On each side of a spraying drone, the toes of a front and a rear leg point at each other close to the ground, and one member must join them into a stiff frame. Measured from the middle between them, the toes are 20 mm round, lie on one line 14 mm above the ground and end 90 mm away on either side. Each has a 4.2 mm cross hole at 110 mm. A rubber foot on the rear leg begins at 133 mm. If the drone lands on a stone, the middle of this member takes half the loaded weight, about 250 N. Mud, fertiliser and wet stubble are normal. Yearly need: 40,000.

The toes are plain round ends, so the simplest joint is a tube pushed over both. A 22 mm tube with a 0.8 mm wall has a 20.4 mm bore, which slides on with 0.2 mm all round and needs no fitting.

A stone in the middle bends the free 180 mm between the toes: 250 × 180/4 = 11.3 N·m on 272 mm³ gives 41 MPa, well inside 6061-T6. The tube's underside stays 3 mm off flat ground, so the rubber feet touch first.

I cut it 264 mm long. It then overlaps each toe by 42 mm, enough to keep the legs in line, and stops 1 mm short of the rear foot. One M4 bolt at each end, 22 mm in, goes through tube and toe. The work is one saw cut, then two cross holes and a drain hole in a jig. Sprayed paint would cover the outside against mud and fertiliser, but not the bore, and what seeps in past the toes would lie on bare aluminium 0.8 mm thick. So the tube is painted by dipping after drilling, which coats the bore too; a coat of 0.03 mm still leaves 0.17 mm all round the toes.

A 5 mm drain hole in the underside lets the water out. It lies 60 mm from the middle, where the stone's bending is down to a third, or 14 MPa. The hole's edge triples that to 41 MPa, the same as in the middle. The bolts fit either way up, so the tube must go on with this hole down.

The part in build123d (millimetres):

```python
"""Skid."""

from build123d import *

SKID_D = 22
SKID_WALL = 0.8
SKID_L = 264
SKID_BOLT = 110
DRAIN_X = 60
DRAIN_D = 5
CUT = Mode.SUBTRACT
d = SKID_D
wall = SKID_WALL
length = SKID_L
pitch = 2 * SKID_BOLT
middle = False

with BuildPart() as tube:
    with BuildSketch(Plane.YZ):
        Circle(d / 2)
        Circle(d / 2 - wall, mode=CUT)
    extrude(amount=length / 2, both=True)
    with Locations(Plane.XZ), GridLocations(pitch, 0, 2, 1):
        Cylinder(2.1, 2 * d, mode=CUT)
    with Locations((DRAIN_X, 0, -d / 2)):  # drain in the underside; the tube is dip-painted after drilling
        Cylinder(DRAIN_D / 2, 6, mode=CUT)
    if middle:
        Cylinder(2.1, 2 * d, mode=CUT)

result = tube.part
```
